- Handle of a server drive tray: it draws the tray home against 45 N, holds it there and pries it out.
- Datum: the hinge axis; "down" is toward the free end.
- Steel pin 2.5 across, between cheeks 7.6 apart inside and 14 outside, rounded to R2.9.
- Cage, tray home: its wall lies 4.1 to 5.1 above the axis. A web runs from 0.1 ahead to 2.9 behind the axis, then a hole 7 wide. Open 55°, nothing may reach into that hole.
- Stops: housing edge 2.2 ahead (shut); ledge 4.8 below, from 4.8 behind (open).
- Catch: top edge 52.1 below and 0.9 ahead, its face sloping back 42° going down, between walls 11.2 apart. A button starts 53.8 below.
- Torsion spring 3.9 across and 3.4 long on the pin.
- 25 N on the free end; trays at a pitch of 16; cooling air must pass.
- UL 94 V-0; 200,000 a year.

The hook decides the material. If the tray jams, 25 N at the end, 53.3 from the pin, becomes about 200 N on the hook. At the top of its R0.8 root it is 5.8 wide and 3.6 deep, and sees about 42 MPa. V-0 polycarbonate takes about 60, though the skin at the root may yield a little.

The hook's face leans forward 12 degrees, so that it keeps its hold on the web. A flap with a tooth, at the same end, pries on the cage's face when the handle is pulled.

The face is 15 wide at its ends, for the fingers, and narrows to 8.4 between them so that air passes on both sides. Behind a 1.5 skin it is cored by a channel 3.6 wide, which also houses the spring. The bore is 2.7, free on the pin.

The lip at the free end overlaps the catch by 1.2. At 10.8 wide, it is centred by the walls with 0.2 each side.

The gate pip stands in a dimple and ends 0.3 below the face, which is 0.05 under the floor of the label recess. Level with the face, it would stand 0.25 above that floor, and a label would not lie flat.

CAD program (FreeCAD, mm):

```python
"""Lever, drawn shut: x runs across it, y rearward, z up. The hinge axis lies at y = -22.6, z = 34.2."""

import FreeCAD as App
import Part
from FreeCAD import Vector
from math import cos, radians, sin, tan

DRAFT = 0.6
GUIDE_X = 5.6
EDGE_Y = -24.8
PIN_PLAY = 0.2
HINGE = (-22.6, 34.2)
HINGE_D = 2.5
CHEEK_R = 2.9
CHEEK_PLAY = 0.3
HUB_R = 4.8
OPEN = 55
FACE_Y, LEVER_HALF, WAIST_HALF, BEVEL, SKIN = -27.2, 7.5, 4.2, 0.6, 1.5
TOP_Z, FLAP_Z, TIP_Z, WAIST_ZS, SHOULDER = 40.2, 36.3, -19.1, (24.9, -8.8), 3.9
NOSE_T, SPINE_HALF, SPINE_Y, SPINE_ZS, BACK_BEVEL = 1, 3.6, -21.7, (13, 1), 0.8
LABEL_DEPTH, LABEL_RIM, LABEL_ZS, DIMPLE_Z, DIMPLE_D, GATE_D = 0.25, 1.1, (36.1, 29.1, 26), 28, 2.7, 1.2
GATE_SINK = 0.3  # from the face to the gate pip's top, which must lie under the label
GROOVE_Z, GROOVE_W, GROOVE_DEPTH = -17, 1.6, 0.5
HOOK_HALF, HOOK_YS, HOOK_Z, HOOK_R, HEEL_L = 2.9, (-19.4, -20.5, -19.1, -15.3), 42.9, 0.4, 6.5
NECK_Z, NECK_R = 37.6, 0.8  # the hub's top, and the hook's round root on it
LIP_HALF, LIP_Y, LIP_ZS, LIP_PLAY, LEAD_IN, SIDE_LEAD = GUIDE_X - 0.2, -20.5, (-17.6, -19.1), 0.6, 0.8, 1.3
COIL_HALF, COIL_ROOM = 1.8, 2.15  # cradle of the spring
CATCH_Y = -23.5
CATCH_Z = -17.9
CATCH_LEAN = 42  # the catch's face is square to the line to the button's own pin, so a pull on the lever cannot turn the button


def swung(pivot, dy, dz, angle):
    """The point (dy, dz) from a pivot, turned about it in the sense that shuts the lever."""
    c, s = cos(radians(angle)), sin(radians(angle))
    return pivot[0] + dy * c - dz * s, pivot[1] + dy * s + dz * c


HEEL = swung(HINGE, HEEL_L, -HUB_R, OPEN)  # lies on the ledge when the lever is open


def mirrored(half):
    return [*half, *[(-x, z) for x, z in reversed(half)]]


def prism(points, along):
    """A closed outline, extruded along a vector."""
    return Part.Face(Part.makePolygon([*points, points[0]])).extrude(along)


def slab(half, *points):
    """A side profile (y, z), extruded by half to each side of the middle."""
    return prism([Vector(-half, y, z) for y, z in points], Vector(2 * half, 0, 0))


def plate(y, depth, points):
    """A front profile (x, z), extruded from y towards the back."""
    return prism([Vector(x, y, z) for x, z in points], Vector(0, depth, 0))


def column(low, high, points):
    """A plan profile (x, y), extruded from low to high."""
    return prism([Vector(x, y, low) for x, y in points], Vector(0, 0, high - low))


def block(xs, ys, zs):
    """A box between two bounds on each axis."""
    return Part.makeBox(xs[1] - xs[0], ys[1] - ys[0], zs[1] - zs[0], Vector(xs[0], ys[0], zs[0]))


def hinge_rod(radius, start, length):
    """A cylinder on the hinge axis, from x = start."""
    return Part.makeCylinder(radius, length, Vector(start, *HINGE), Vector(1, 0, 0))


def face_rod(diameter, y, depth):
    """A cylinder at the dimple, from y towards the back."""
    return Part.makeCylinder(diameter / 2, depth, Vector(0, y, DIMPLE_Z), Vector(0, 1, 0))


def cross_edges(solid, *places):
    """The edges along x that lie at the given places (y, z)."""
    return [
        edge for edge in solid.Edges
        if any(
            all(abs(v.Y - y) < 1e-5 and abs(v.Z - z) < 1e-5 for v in edge.Vertexes)
            for y, z in places
        )
    ]


def drafted(y, width, low, high, length, taper):
    """A block from y towards the back, which narrows by the taper on all sides."""
    inset = length * tan(radians(taper))
    wires = []
    for at, d in ((y, 0), (y + length, inset)):
        x = width / 2 - d
        corners = [(-x, low + d), (x, low + d), (x, high - d), (-x, high - d), (-x, low + d)]
        wires.append(Part.makePolygon([Vector(cx, at, cz) for cx, cz in corners]))
    return Part.makeLoft(wires, True)


def catch_y(z):
    """Where the catch's holding face lies at that height."""
    return CATCH_Y + (CATCH_Z - z) * tan(radians(CATCH_LEAN))


upper, lower = WAIST_ZS

# hub, heel and the ribs behind the waist
spine = slab(
    SPINE_HALF,
    (EDGE_Y, NECK_Z), (HOOK_YS[3], NECK_Z), HEEL, swung(HINGE, 0, -HUB_R, OPEN),
    *[(SPINE_Y, z) for z in SPINE_ZS], (EDGE_Y, lower),
).common(drafted(EDGE_Y, 2 * SPINE_HALF, TIP_Z, TOP_Z, HEEL[0] - EDGE_Y, DRAFT))

# leans forward, so that it draws the tray home without wedging it
hook = slab(
    HOOK_HALF,
    HINGE, (HOOK_YS[3], NECK_Z), (HOOK_YS[2], HOOK_Z), (HOOK_YS[1], HOOK_Z), (HOOK_YS[0], NECK_Z), (HINGE[0], NECK_Z),
)
hook = hook.makeFillet(HOOK_R, cross_edges(hook, (HOOK_YS[2], HOOK_Z), (HOOK_YS[1], HOOK_Z)))
hook = hook.makeFillet(NECK_R, cross_edges(hook, (HOOK_YS[0], NECK_Z)))
# prying tooth behind the flap
tooth = block((-HOOK_HALF, HOOK_HALF), (FACE_Y, EDGE_Y), (FLAP_Z, TOP_Z))
tooth = tooth.makeFillet(HOOK_R, cross_edges(tooth, (EDGE_Y, TOP_Z)))

# lies behind the button's catch
roof, end = LIP_ZS
lip = slab(
    LIP_HALF,
    (EDGE_Y, roof), *[(catch_y(z) + LIP_PLAY, z) for z in LIP_ZS], (LIP_Y - LEAD_IN, end), (LIP_Y, end + LEAD_IN),
    (LIP_Y, roof + NOSE_T), (EDGE_Y, roof + 1.5 * SKIN),
).common(column(
    end, lower,
    mirrored([(LIP_HALF, EDGE_Y), (LIP_HALF, LIP_Y - 1.5 * SIDE_LEAD), (LIP_HALF - SIDE_LEAD, LIP_Y)]),
))

lever = plate(
    FACE_Y, EDGE_Y - FACE_Y,
    mirrored([(LEVER_HALF, FLAP_Z), (LEVER_HALF, upper + SHOULDER), (WAIST_HALF, upper),
              (WAIST_HALF, lower), (LEVER_HALF, lower - SHOULDER), (LEVER_HALF, TIP_Z)]),
)
side_edges = [
    edge for edge in lever.Edges
    if all(abs(v.Y - FACE_Y) < 1e-5 for v in edge.Vertexes)
    and abs(edge.Vertexes[0].Z - edge.Vertexes[-1].Z) > 1e-5
]
lever = lever.makeChamfer(BEVEL, side_edges)
# flap that pries on the cage's face
lever = lever.fuse(slab(
    LEVER_HALF,
    (FACE_Y, FLAP_Z), (FACE_Y, TOP_Z), (FACE_Y + NOSE_T, TOP_Z), (EDGE_Y, NECK_Z), (EDGE_Y, FLAP_Z),
))
# undercut tip and the groove across it
lever = lever.cut(slab(LEVER_HALF, (FACE_Y + NOSE_T, TIP_Z), (EDGE_Y, TIP_Z), (EDGE_Y, LIP_ZS[0])))
groove_zs = (GROOVE_Z - GROOVE_W / 2, GROOVE_Z + GROOVE_W / 2)
lever = lever.cut(
    block((-LEVER_HALF, LEVER_HALF), (FACE_Y - GROOVE_DEPTH, FACE_Y + GROOVE_DEPTH), groove_zs)
)
for x in (-LEVER_HALF, LEVER_HALF):
    lever = lever.cut(block((x - GROOVE_DEPTH, x + GROOVE_DEPTH), (FACE_Y, EDGE_Y), groove_zs))
# bevels behind the waist, which let the air in
for s in (-1, 1):
    lever = lever.cut(column(
        lower, upper,
        [(s * SPINE_HALF, EDGE_Y), (s * WAIST_HALF, EDGE_Y), (s * WAIST_HALF, EDGE_Y - BACK_BEVEL)],
    ))
# room for the cheeks
for x in (SPINE_HALF, -LEVER_HALF):
    lever = lever.cut(block(
        (x, x + LEVER_HALF - SPINE_HALF), (EDGE_Y - CHEEK_PLAY, EDGE_Y + CHEEK_PLAY), (upper, HINGE[1]),
    ))
    lever = lever.cut(hinge_rod(CHEEK_R + CHEEK_PLAY, x, LEVER_HALF - SPINE_HALF))
lever = lever.fuse(spine).fuse(hook).fuse(tooth).fuse(lip)
# channel, and room for the spring
lever = lever.cut(
    drafted(FACE_Y + SKIN, 2 * COIL_HALF, lower, HINGE[1] + COIL_ROOM, HEEL[0] - FACE_Y, -DRAFT)
)
# cradle that holds the coil in line with the bore
cradle = slab(
    HOOK_HALF,
    HINGE, (FACE_Y + NOSE_T, HINGE[1]), (FACE_Y + NOSE_T, NECK_Z - NOSE_T), (HINGE[0], NECK_Z - NOSE_T),
).cut(hinge_rod(COIL_ROOM, -LEVER_HALF, 2 * LEVER_HALF))
lever = lever.fuse(cradle)
# label recess
lever = lever.cut(plate(
    FACE_Y, LABEL_DEPTH,
    mirrored([(LEVER_HALF - LABEL_RIM, LABEL_ZS[0]), (LEVER_HALF - LABEL_RIM, LABEL_ZS[1]),
              (WAIST_HALF - BEVEL, LABEL_ZS[2])]),
))
lever = lever.cut(face_rod(DIMPLE_D, FACE_Y, 2 * LABEL_DEPTH))
# gate pip
lever = lever.fuse(face_rod(GATE_D, FACE_Y + GATE_SINK, 2 * LABEL_DEPTH))
lever = lever.cut(hinge_rod((HINGE_D + PIN_PLAY) / 2, -LEVER_HALF, 2 * LEVER_HALF))

result = lever.removeSplitter()
Part.show(result)
```
